A spraying drone uses folding two-blade propellers. This request covers the blade for its clockwise rotors, seen from above.

1. The propeller is 533 mm across with 178 mm (7 inch) pitch. Each blade gives 14 N of lift at 3,850 rpm and 25 N at 5,150 rpm.
2. It pivots 19 mm from the shaft on a fixed bush, 6 mm in diameter. Two thrust washers, 12.5 mm across, grip it from above and below; the gap between them is 4.4 mm with their spring loaded.
3. For packing it swings by hand 117° either way from straight out. Two hub screws have 5.5 mm heads, 10.5 mm either side of the shaft on the line square to the pivots.
4. It works in rain, dust and crop chemicals.
5. We need 24,000 a year, alike enough in weight to run without individual balancing.

Repeatable weight and a twisted shape at 24,000 a year point to injection moulding. PA6-GF30 gives the stiffness; the mould parts along the twisted camber surface.

From 100 mm radius outward the blade angle follows the 178 mm pitch: 16° there and 6.6° at 245 mm. The chord is widest, 50 mm, at 100 mm radius and falls to 9 mm at the tip, while thickness falls from 2.9 to 1.1 mm. That keeps mass inboard.

The blade weighs about 24 g, centred some 121 mm from the shaft. At 5,150 rpm it pulls with 0.024 × 0.121 × 539² = 840 N. The root is a 19 mm disc, 4.4 mm thick, with a 6.2 mm bore. The neck beside it is weaker: 840 N / 45 mm² = 19 MPa, plus bending from lift, which is to be tested.

Next to the disc the neck is only 15 to 17 mm wide, so that it can swing back toward the hub screws.

The model, in build123d:

```python
"""Blade CW."""

import math
from build123d import *

PROP_D = 533
PIVOT_R = 19
BLADE_ROOT_D = 19
BUSH_D, BUSH_L, SHIM_T = 6, 6, 0.5  # the bolt clamps the bush
SPRING_H = 0.6
BLADE_ROOT_T = BUSH_L - 2 * SHIM_T - SPRING_H
BLADE = ((24, 15, 3.8, 0, 7.5), (36, 17, 3.8, 2, 8.5), (52, 27, 3.7, 13, 12), (74, 43, 3.3, 19, 17), (100, 50, 2.9, 16, 19), (140, 46, 2.5, 11.5, 17.5),
         (180, 39, 2.1, 9, 15), (215, 31, 1.8, 7.5, 12), (245, 23, 1.5, 6.6, 8), (259, 17, 1.3, 6.2, 4.5), (PROP_D / 2 - 0.2, 9, 1.1, 6, -0.5))
BLADE_EDGE = 0.8


def sin(degrees):
    return math.sin(math.radians(degrees))


def cos(degrees):
    return math.cos(math.radians(degrees))


def tan(degrees):
    return math.tan(math.radians(degrees))


def posts(points, d, z0, z1, taper=0, mode=Mode.ADD, plane=Plane.XY):
    """Round posts that are d across at z0 and narrow toward z1."""
    height = abs(z1 - z0)
    axes = [Plane(plane.from_local_coords((x, y, z0)), plane.x_dir, plane.z_dir * (1 if z1 > z0 else -1)) for x, y in points]
    add([Solid.make_cone(d / 2, d / 2 - height * tan(taper), height, axis) if taper else Solid.make_cylinder(d / 2, height, axis) for axis in axes], mode=mode)


def holes(points, d, z0, z1, taper=0, plane=Plane.XY):
    posts(points, d, z0, z1, taper, Mode.SUBTRACT, plane)


CHORD_SHARES = (0, 0.04, 0.15, 0.33, 0.55, 0.8, 1)


def blade_line(row, face):
    """Points from the leading to the trailing edge of a section: its top (1), its camber line (0) or its underside (-1)."""
    radius, chord, thickness, angle, lead = row
    camber, points = 0.035 * chord * min(angle / 6, 1), []
    for share in CHORD_SHARES:
        y, body = lead - share * chord, 2.6 * math.sqrt(share) * (1 - share)
        lift = 4 * camber * share * (1 - share) + face * (BLADE_EDGE + (thickness - BLADE_EDGE) * body) / 2
        points.append(Vector(radius - PIVOT_R, y * cos(angle), y * sin(angle) + lift))
    return points


def make_blade_ccw():
    """Along +x from its pivot, the leading edge toward +y. Each section lies square to x."""
    sections = []
    for row in BLADE:
        top, bottom = blade_line(row, 1), blade_line(row, -1)
        sections.append(Wire([Edge.make_spline(top), Edge.make_line(top[-1], bottom[-1]), Edge.make_spline(bottom[::-1]), Edge.make_line(bottom[0], top[0])]))
    with BuildPart() as blade:
        add(Solid.make_loft(sections))
        posts([(0, 0)], BLADE_ROOT_D, -BLADE_ROOT_T / 2, BLADE_ROOT_T / 2)
        holes([(0, 0)], BUSH_D + 0.2, -BLADE_ROOT_T, BLADE_ROOT_T)
    return blade.part


with BuildPart() as blade:
    add(make_blade_ccw())
    mirror(about=Plane.XZ, mode=Mode.REPLACE)

result = blade.part
```
